An operator scrolls through menus on a test cabinet by turning a rotary encoder, often quickly and with one fingertip. Design the knob for it. Heights are from the front of the encoder's body.

- Shaft: 6 mm diameter, ending at 15 mm. From 8 mm upward it has a flat 1.5 mm deep, which turns with the shaft and is drawn facing the floor.
- The fixed bush round the shaft is 7 mm in diameter and ends at 7 mm.
- The panel's surface is at 3 mm, and the knob must not rub on it.
- Endless rotation with 20 detents, at 0.01 N m.
- From the shaft's axis it is 48 mm to the display on the left and 40 mm to the nearest key on the right.
- The knob must come off for service, and whatever holds it should be out of the operator's sight.
- Quantity: 200 a year, used indoors.

At 200 a year a mould is hard to justify, so the knob is sintered from PA12 powder, which also forms its cross hole and hollow without tooling.

For one-finger turning, the top has a dimple 2.5 mm deep, 8.5 mm from the axis. The detents then need 0.01 / 0.0085 = 1.2 N at the fingertip. For a full grip there is a 46 mm skirt, which stays well clear of display and keys. A 37 mm crown rises above it and makes the knob 14 mm high.

The 6.3 mm bore is blind and 11 mm deep. Its end sits on the shaft, which puts the underside at 15 - 11 = 4 mm, 1 mm above the panel. A 9 mm recess, 4 mm deep, clears the fixed bush.

A set screw bears on the shaft's flat. It enters through the rim. Its 4.5 mm hole widens to 5.6 mm from 10.5 mm off the axis for a metal M4 insert, because a thread in the nylon itself would wear. A 5 mm hole would be too tight for the usual M4 insert.

The hole faces the floor at only one of the 20 detents, and half a turn later it faces up toward the operator, so the screw needs a cover. The 8 mm insert therefore sits with its outer end 19.5 mm from the axis, 3.5 mm inside the rim. An M4 x 16 set screw ends inside the insert, at 1.5 + 16 = 17.5 mm, and a dark rubber plug 3 mm long fits over it and is picked out for service. From the insert out to the rim the hole is 6.5 mm wide, so that the insert, about 6.3 mm over its knurl, goes in without tearing the plug's seat. The plug is 7 mm in diameter and holds by its squeeze.

The part in build123d (millimetres):

```python
"""Knob. z = 0 is its underside, 4 mm above the front of the encoder's body; the set screw enters from -Y."""

from build123d import *

CLEAR = {3: 3.4, 4: 4.5, 5: 5.5, 6: 6.6, 8: 9, 10: 11, 12: 13.5, 16: 17.5}


def pair(apart, middle=0):
    return (middle - apart / 2, middle + apart / 2)


SHEET = 1.5
KNOB_D = 46
KNOB_H = 14
KNOB_LIFT = 2.5
KNOB_R, KNOB_CROWN, KNOB_SKIRT, DIMPLE_AT, DIMPLE_R, DIMPLE_DEEP = 1.5, 37, 11.5, (8, 3), 12, 2.5
SHAFT_D = 6
SHAFT_L = 15
SHAFT_ROUND = 8
KNOB_RECESS = 9
KNOB_BORE = SHAFT_D + 0.3
GRUB_Z = 7
INSERT_D = 5.6
INSERT_L = 8
PLUG_D, PLUG_L = 6.5, 3
INSERT_AT = KNOB_D / 2 - 0.5 - PLUG_L
FRONT = Rot(90, 0, 0)
HERE, MIDDLE = Location(), [(0, 0)]
STANDING, CUT = (Align.CENTER, Align.CENTER, Align.MIN), Mode.SUBTRACT


def span(size):
    return sorted(size) if isinstance(size, (tuple, list)) else pair(size)


def boss(d, z, at=MIDDLE, on=HERE, mode=Mode.ADD):
    z0, z1 = span(z)
    with Locations(*[on * Pos(u, v, z0) for u, v in at]):
        Cylinder(d / 2, z1 - z0, align=STANDING, mode=mode)


def holes(d, z, at=MIDDLE, on=HERE):
    boss(d, z, at, on, CUT)


seat = -SHEET - KNOB_LIFT
with BuildPart() as knob:
    for d, high in ((KNOB_D, KNOB_SKIRT), (KNOB_CROWN, KNOB_H)):
        boss(d, (0, high))
        fillet(knob.edges().group_by(Axis.Z)[-1], KNOB_R)
    with Locations((*DIMPLE_AT, KNOB_H + DIMPLE_R - DIMPLE_DEEP)):
        Sphere(DIMPLE_R, mode=CUT)  # finger dimple
    holes(KNOB_RECESS, (0, seat + SHAFT_ROUND))
    holes(KNOB_BORE, (0, seat + SHAFT_L))
    holes(CLEAR[4], (0, KNOB_D), [(0, GRUB_Z)], FRONT)
    holes(INSERT_D, (INSERT_AT - INSERT_L - 1, KNOB_D), [(0, GRUB_Z)], FRONT)
    holes(PLUG_D, (INSERT_AT, KNOB_D), [(0, GRUB_Z)], FRONT)  # passes the insert's knurl, then holds the plug

result = knob.part
```
